The front face of an intestinal robot: it holds the optics and the tools' outlets, and seals the electronics behind. Origin on the axis at the head hub's front rim, x forward, z up, mm.

- **Hub:** outside 11, bore 9 with a flat 4 below the axis.
- **Board:** front face at x -1.4. On it stand a camera, 1.1 square and 2.2 long, at z 2.65; two lamps at y ±2.45, z 1, each needing 0.9 x 1.7 x 1; and four solder joints at radius 3.5, at 59°, 74°, 106° and 121° from +y, each needing 0.7 across and 1.3 high.
- **Windows:** glass rods, 1.2 x 1.2, one per lamp.
- **Tool tube:** 2.6 x 2.2, on the axis, ends at x 0.
- **Spray nozzle:** 1 across, at z -2.65.
- **Cup wall:** a thin tube 12.4 x 12.2, carried by this part.

Lamp light must not reach the camera from inside. Wet tissue in front; 60 a year.

Five outlets have to fit into a few millimetres, with walls between them. Printing in biocompatible resin gives all the pockets at once, and upright they drain.

An 8.8 mm spigot with a flat enters the hub, so camera and nozzle can only sit one way. In front the cap widens. A shoulder of 12.4 mm and a land of 12.1 mm take the cup's wall, with 0.1 mm for glue.

Each lamp has its own well, 1 mm deep, and in front of it a round hole for its window. The camera's 1.2 mm square hole leaves a gap for black glue, which keeps off light that strays through the pale resin. One curved slot clears all four solder joints: 0.7 mm wide and 1.3 mm deep, centred on radius 3.5 from 59° to 121°. With a pocket for each joint, the two inner ones would leave only 0.03 mm of wall to the corners of the camera's hole, too thin to print. The slot opens into the camera's hole, and the black glue, which must be an insulating one, fills both. It is laid over the joints before the cap goes on, as the 0.05 mm gap beside the camera is too narrow to fill the slot through. In front of the slot 0.9 mm of resin still surrounds the camera.

The tool tube enters a 2.8 mm socket and ends against a lip 0.8 mm thick. The lip's hole is 2.2 mm like the tube's bore, so a tool meets no step.

All outlets open into a shallow dish, 6.8 mm across, flush with the camera's front. Every part set in a hole has a gap round it for sealing glue.

CAD program (build123d, mm):

```python
"""Nose cap. The pale floor of the head's cup. Each lamp has a well and a window of its own, walled off from the camera.
Here the hub's front rim lies at x = 16, not at 0."""

import math
from build123d import *

SLEEVE_D, SLEEVE_LENGTH = 12.7, 20
CUP_DEPTH = 3
LINER_WALL = 0.1
LINER_SHOULDER = 0.2
GLUE_GAP = 0.2
WIDE_GAP = 0.3
LEAD_IN = 0.3
HUB_LENGTH = 16
FLANGE_D = SLEEVE_D - WIDE_GAP
TIP_ROOM_D = 9
KEY_HEIGHT = 0.5
LINE_D = 1
SOCKET_D = LINE_D + GLUE_GAP
FLOOR_X = SLEEVE_LENGTH - CUP_DEPTH
DISH_D, DISH_DEPTH = 6.8, 0.2
FACE_X = FLOOR_X - DISH_DEPTH
CAMERA_SIDE, CAMERA_LENGTH, CAMERA_UP = 1.1, 2.2, 2.65
BOARD_X = FACE_X - CAMERA_LENGTH  # its front face
PADS_R, PAD_ANGLES, PAD_ROOM, PAD_ROOM_DEPTH = 3.5, (121, 106, 74, 59), 0.7, 1.3  # where the camera lead is soldered
LAMP_AT, LAMP_WELL, LAMP_WELL_DEPTH, WINDOW_D = (2.45, 1), (0.9, 1.7), 1, 1.2
CHANNEL_D, CHANNEL_BORE = 2.6, 2.2  # takes 1.8 mm endoscope tools
NOZZLE_DOWN = 2.65
LINER_X = HUB_LENGTH + LINER_SHOULDER


def polar(r, angle):
    return r * math.cos(math.radians(angle)), r * math.sin(math.radians(angle))


def outline(*points):
    """Half of a round piece's section, as (x, diameter)."""
    with BuildSketch() as section:
        with BuildLine():
            Polyline([(x, d / 2) for x, d in points], close=True)
        make_face()
    return section.sketch


def keyed_round(d, flat):
    """A circle with a flat underneath, which clocks the cap to the hub."""
    with BuildSketch() as section:
        Circle(d / 2)
        with Locations((0, flat - d / 2)):
            Rectangle(d, d, align=(Align.CENTER, Align.MAX), mode=Mode.SUBTRACT)
    return section.sketch


LAMPS = [(side * LAMP_AT[0], LAMP_AT[1]) for side in (-1, 1)]

back, land = Plane.YZ.offset(BOARD_X), FLANGE_D - 2 * LINER_WALL - GLUE_GAP / 2
with BuildPart() as cap:
    with BuildSketch(back):
        add(keyed_round(TIP_ROOM_D - GLUE_GAP, KEY_HEIGHT))
    extrude(amount=HUB_LENGTH - BOARD_X)
    # The cup's liner is glued on the rim, against a shoulder
    revolve(outline((HUB_LENGTH, 0), (HUB_LENGTH, FLANGE_D), (LINER_X, FLANGE_D), (LINER_X, land), (FLOOR_X - LEAD_IN / 2, land), (FLOOR_X, land - LEAD_IN),
                    (FLOOR_X, DISH_D), (FACE_X, DISH_D), (FACE_X, 0)), Axis.X)
    with BuildSketch(back):
        with Locations(LAMPS):
            Rectangle(*LAMP_WELL)
    extrude(amount=LAMP_WELL_DEPTH, mode=Mode.SUBTRACT)
    # One slot clears all the solder joints. It opens into the camera's hole, and black insulating glue fills both
    first, last = PAD_ANGLES[-1], PAD_ANGLES[0]
    with BuildSketch(back):
        with BuildLine():
            for r in (PADS_R - PAD_ROOM / 2, PADS_R + PAD_ROOM / 2):
                CenterArc((0, 0), r, first, last - first)
            CenterArc(polar(PADS_R, first), PAD_ROOM / 2, first - 180, 180)
            CenterArc(polar(PADS_R, last), PAD_ROOM / 2, last, 180)
        make_face()
    extrude(amount=PAD_ROOM_DEPTH, mode=Mode.SUBTRACT)
    with BuildSketch(back):
        Circle((CHANNEL_D + GLUE_GAP) / 2)
    extrude(amount=HUB_LENGTH - BOARD_X, mode=Mode.SUBTRACT)
    # Mouths of lamps, camera, tool channel and nozzle
    with BuildSketch(back.offset(LAMP_WELL_DEPTH)):
        with Locations(LAMPS):
            Circle((WINDOW_D + GLUE_GAP / 2) / 2)
    extrude(amount=CAMERA_LENGTH, mode=Mode.SUBTRACT)
    with BuildSketch(back):
        with Locations((0, CAMERA_UP)):
            Rectangle(CAMERA_SIDE + GLUE_GAP / 2, CAMERA_SIDE + GLUE_GAP / 2)
        Circle(CHANNEL_BORE / 2)
        with Locations((0, -NOZZLE_DOWN)):
            Circle(SOCKET_D / 2)
    extrude(amount=CAMERA_LENGTH, mode=Mode.SUBTRACT)

result = cap.part
```
